- Half of an oil-filled gear case for a rail cart's travel drive. The other half meets it at z = 0.
- Datum: the output axis at (0, 0). The third shaft is at (105, 0), the second at (160.4, −70.9).
- Bearings start at z = 50: 90 × 20 on the output, 62 × 16 on the third, 47 × 14 on the second.
- Gears: 172.5 across on the output axis, 150 on the third.
- The output shaft passes out through two 48 × 62 × 8 seals, renewed from outside. A coupling hub begins at z = 95.
- The second shaft passes on into a further gear case, which seats at z = 76 round that axis on three M8 screws at −74°, 86° and 186° and two 8 mm pins at 136° and −139°, all on a 38 radius.
- Peak bearing load: about 8 kN, on the third shaft.
- It needs an oil filler.
- 30 a year.

Three bearing seats, a seal seat and a mounting pad in one oil-tight shell suit a sand casting in iron at this volume. Walls are 8 thick, with 1.5° draft and 3 mm of stock on machined faces.

The hollow follows the gears, with radii of 90 and 79, which leaves 3 to 4 mm round each, as the draft narrows it toward the floor. It is 50 deep, so the bearings begin at its floor. All three seats are bored from the joint side in one clamping, which keeps the shafts parallel. Eight kN on the 62 × 16 seat is 8 MPa.

The output boss ends at z = 92, 3 short of the coupling. From there, a 62 bore takes both seals over a 30° lead-in. The third shaft's seat stays closed. Round the second shaft the pad is faced at 76, with a 38 passage.

Eight M8 threads and two pin holes in the rim join the halves. These bosses are much thicker than the walls, but grey iron largely feeds them itself, as its graphite swells. They are cast without chills, which would leave white iron, too hard to drill and tap. The filler has its own boss.

The model, in CadQuery:

```python
"""Case right."""

import math
import cadquery as cq

STOCK, DRAFT, BLEND = 3, 1.5, 2.5  # machining stock, draft and inside radius of castings
STAGE_2, STAGE_3 = (2, 17, 73), (2.5, 17, 67)  # module, pinion, gear
CENTRES_2, CENTRES_3 = (m * (a + b) / 2 for m, a, b in (STAGE_2, STAGE_3))
FOLD = -52  # the second shaft lies below the line of the other two


def around(centre, radius, *angles):
    """Points on a circle."""
    return [centre + cq.Vector(radius * math.cos(math.radians(a)), radius * math.sin(math.radians(a))) for a in angles]


OUTPUT_AT, THIRD_AT = cq.Vector(0, 0), cq.Vector(CENTRES_3, 0)
SECOND_AT = around(THIRD_AT, CENTRES_2, FOLD)[0]
CASE_TILT = -math.degrees(math.atan2(SECOND_AT.y, SECOND_AT.x))  # the case is mounted turned by this angle, which brings the second shaft level with the output shaft
OUTPUT_BEARING, THIRD_BEARING, SECOND_BEARING = (50, 90, 20), (30, 62, 16), (20, 47, 14)  # 6210, 6206-2RS, 6204
OUTPUT_SEAL = (48, 62, 8)  # two a side, fitted and renewed from outside over a sleeve that covers the keyway; the bearing passes clear of their track
SEAL_LEAD_L = 1.5
SEAL_LEAD_ANGLE = 30
END_PLAY = 0.1
CASE_ROOM, CASE_WALL, CASE_FACE, CASE_PAD = 50, 8, 92, 76
SEAL_FLOOR = CASE_FACE - SEAL_LEAD_L - 2 * OUTPUT_SEAL[2]
CASE_ROOMS = [(OUTPUT_AT, 90), (SECOND_AT, 28), (THIRD_AT, 79)]
BOLT_BOSS_R, BOLT_BOSS_H, DOWEL_BOSS_H, DOWEL_D, DOWEL_L = 11, 59, 26, 8, 24
PASSAGE_D = 38  # round the second shaft, between the two cases
PLUG_D = 16
PLUG_BOSS = 66

CASE_SCREWS = [*around(OUTPUT_AT, 100, 115, 155, 205, 255), cq.Vector(72, -105), *around(THIRD_AT, 89, 30, 80), *around(SECOND_AT, 38, -50 - CASE_TILT)]
CASE_DOWELS = [*around(OUTPUT_AT, 100, 230), *around(THIRD_AT, 89, 55)]
CASE_FILLER = cq.Vector(28, 66)
# Points of the further gear case, as they lie on this half
PRIMARY_SCREWS = around(SECOND_AT, 38, *[a - CASE_TILT for a in (-50, 110, 210)])
PRIMARY_DOWELS = around(SECOND_AT, 38, *[a - CASE_TILT for a in (160, -115)])
PITCH = {3: 0.5, 4: 0.7, 6: 1, 8: 1.25, 10: 1.5, 16: 2, 20: 2.5, 24: 3}


def tan(degrees):
    return math.tan(math.radians(degrees))


def hull(circles):
    """The taut outline round circles (centre, radius), which are listed anticlockwise, at the foot of the stock."""
    pairs = list(zip(circles, circles[1:] + circles[:1]))
    normals = [math.degrees(math.atan2(b.y - a.y, b.x - a.x) - math.acos((r - s) / (b - a).Length)) for (a, r), (b, s) in pairs]
    start = around(*circles[0], normals[-1])[0]
    outline = cq.Workplane("XY", origin=(0, 0, -STOCK)).moveTo(start.x, start.y)
    for ((a, r), (b, s)), before, after in zip(pairs, normals[-1:] + normals, normals):
        middle, end = around(a, r, before + (after - before) % 360 / 2, after)
        corner = around(b, s, after)[0]
        outline = outline.threePointArc(middle, end).lineTo(corner.x, corner.y)
    return outline.close()


def cone(at, z, r1, r2, height):
    """An upright cone that stands on height z."""
    return cq.Workplane(obj=cq.Solid.makeCone(r1, r2, height, at + cq.Vector(0, 0, z)))


def pins(points, z, d, length):
    """Cylinders from height z, upward or, with a negative length, downward."""
    return cq.Workplane("XY", origin=(0, 0, z)).pushPoints(points).circle(d / 2).extrude(length)


def boss(at, r, top):
    """A drafted boss from the foot of the stock; r is its radius at the joint."""
    return cone(at, -STOCK, r + STOCK * tan(DRAFT), r - top * tan(DRAFT), STOCK + top)


def core_drill(d):
    return round(d - PITCH[d] + 0.001, 1)


def bearing_end(bearing):
    return CASE_ROOM + bearing[2]


def case_bores():
    """Centre and steps (diameter, depth from the joint) of each bore."""
    output, third, second = (bearing_end(b) + END_PLAY for b in (OUTPUT_BEARING, THIRD_BEARING, SECOND_BEARING))
    return [
        (OUTPUT_AT, [(OUTPUT_BEARING[1], output), (80, output + 1.5), (OUTPUT_SEAL[0] + 6, SEAL_FLOOR + 1)]),
        (THIRD_AT, [(THIRD_BEARING[1], third), (53, third + 1.5)]),
        (SECOND_AT, [(SECOND_BEARING[1], second), (PASSAGE_D, CASE_PAD)]),
    ]


def case_core():
    """The hollow of the casting, which a core leaves."""
    core = hull([(at, r + STOCK * tan(DRAFT)) for at, r in CASE_ROOMS]).extrude(STOCK + CASE_ROOM, taper=DRAFT)
    core = core.faces(">Z").edges().fillet(4)
    for at, [(d, depth), *_] in case_bores():  # the bearing seats are cast hollow
        seat = cone(at, CASE_ROOM - 1, d / 2 - STOCK, d / 2 - STOCK - 1, depth - STOCK - CASE_ROOM + 1)
        core = core.union(seat.faces(">Z").edges().fillet(BLEND))
    return core


def case_casting():
    """The half as cast, lying above its joint, with the pad for the further gear case."""
    top = CASE_ROOM + CASE_WALL
    casting = hull([(at, r + CASE_WALL + STOCK * tan(DRAFT)) for at, r in CASE_ROOMS]).extrude(STOCK + top, taper=DRAFT)
    casting = casting.faces(">Z").edges().fillet(6)

    for at, r, height in [(OUTPUT_AT, 54, CASE_FACE + STOCK), (THIRD_AT, 42, CASE_PAD - 2)]:  # the bearings' bosses
        casting = casting.union(boss(at, r, height))
        casting = casting.edges(cq.selectors.NearestToPointSelector((at.x, at.y, top))).fillet(BLEND)

    for at in CASE_SCREWS[:-1]:
        casting = casting.union(boss(at, BOLT_BOSS_R, BOLT_BOSS_H))
    for at in CASE_DOWELS:
        casting = casting.union(boss(at, BOLT_BOSS_R - 1, DOWEL_BOSS_H))
    casting = casting.union(boss(CASE_FILLER, 15, PLUG_BOSS + STOCK))

    screws, dowels = PRIMARY_SCREWS, PRIMARY_DOWELS
    pad = hull([(screws[0], BOLT_BOSS_R), (SECOND_AT, 34), *[(at, BOLT_BOSS_R) for at in (screws[1], dowels[0], screws[2], dowels[1])]])
    casting = casting.union(pad.extrude(STOCK + CASE_PAD + STOCK, taper=DRAFT))
    return casting.cut(case_core())


CASE_THREAD = 19
PAD_THREAD = 17

# joint face and output face
half = case_casting().intersect(cq.Workplane("XY").box(600, 600, CASE_FACE, centered=(True, True, False)))

for at, steps in case_bores():
    for d, depth in steps:
        half = half.cut(pins([at], CASE_ROOM - 2, d, depth - CASE_ROOM + 2))
    half = half.cut(cone(at, CASE_ROOM - 2, steps[0][0] / 2 + 2.8, steps[0][0] / 2, 2.8))  # lead-in

# seal seat
half = half.cut(pins([OUTPUT_AT], CASE_FACE, OUTPUT_SEAL[1], SEAL_FLOOR - CASE_FACE))
half = half.cut(cone(OUTPUT_AT, CASE_FACE - SEAL_LEAD_L, OUTPUT_SEAL[1] / 2, OUTPUT_SEAL[1] / 2 + SEAL_LEAD_L * tan(SEAL_LEAD_ANGLE), SEAL_LEAD_L))

half = half.cut(pins(CASE_DOWELS, 0, DOWEL_D, DOWEL_L / 2 + 1))

# filler
half = half.cut(pins([CASE_FILLER], PLUG_BOSS, 30, STOCK))
half = half.cut(pins([CASE_FILLER], PLUG_BOSS, PLUG_D, -(PLUG_BOSS - CASE_ROOM + 1)))

half = half.cut(pins([SECOND_AT], CASE_PAD, 110, STOCK))  # the pad's face

# blind tapped holes: the thread, and some pitches of core hole under it
for d, run_out in [(8, 0), (core_drill(8), 3 * PITCH[8])]:
    half = half.cut(pins(CASE_SCREWS, 0, d, CASE_THREAD + run_out))
    half = half.cut(pins(PRIMARY_SCREWS, CASE_PAD, d, -(PAD_THREAD + run_out)))

half = half.cut(pins(PRIMARY_DOWELS, CASE_PAD, DOWEL_D, -(DOWEL_L / 2 + 1)))

result = half
```
